- Needed: 2 a year, one for each side of a tower-shaped kitchen machine.
- Job: fill the 3 mm seam between the lower body and the cheek above it, and show as a bright line round the side.
- Datum: the tower's upright centre line; x forward, y outward.
- Body outline at the seam: 116 mm along x, 115 mm along y, corners R14.
- An inner wall stands at y 45.5 mm; the trim may not pass it.
- Two upright tenons cross the seam, each 16 by 2.6 mm, centred at x ±18, y 53.3 mm.
- The visible edge may stand out 1 mm at most.
- Load: the cheek's weight, under 2 N. Indoors, wiped with a damp cloth.

Only the edge of this piece shows, so a flat plate does the job of a bent strip and also gives the cheek a level seat. It is laser cut from 3 mm aluminium 5052-H32, the height of the seam, and anodised.

The outer edge stands 0.5 mm out from the body all along, which makes the plate 117 mm long with R14.5 corners. The inner edge is straight and meets the wall at y 45.5 mm, so the plate is 12.5 mm wide.

Two slots of 16.6 by 3.2 mm let the tenons through with 0.3 mm all round. They leave 3.1 mm of metal toward the visible edge, about the plate's own thickness, so the edge stays straight in handling. The slots are symmetrical about the middle, and one shape serves both sides when it is turned by 180°.

The part in OpenSCAD (millimetres):

```openscad
// Waist trim. A plate between body and cheek, of which only the edge shows.

$fn = 96;

DEPTH = 116;
WIDTH = 115;
CORNER = 14;
TRIM = 3;
TRIM_Y = 45.5;
TRIM_PROUD = 0.5;
PLAY = 0.3;  // round printed pieces
TENON_X = [-18, 18];
TENON_Y = [52, 54.6];
TENON_W = 16;

module pad(w, h, r) {
    offset(r = r) square([w - 2 * r, h - 2 * r], center = true);
}

module plan(inset = 0) {
    pad(DEPTH - 2 * inset, WIDTH - 2 * inset, CORNER - inset);
}

linear_extrude(TRIM)
difference() {
    intersection() {
        plan(-TRIM_PROUD);
        translate([-DEPTH, TRIM_Y]) square([2 * DEPTH, WIDTH - TRIM_Y]);
    }
    for (x = TENON_X)
        translate([x, (TENON_Y[0] + TENON_Y[1]) / 2])
            pad(TENON_W + 2 * PLAY, TENON_Y[1] - TENON_Y[0] + 2 * PLAY, PLAY);
}
```
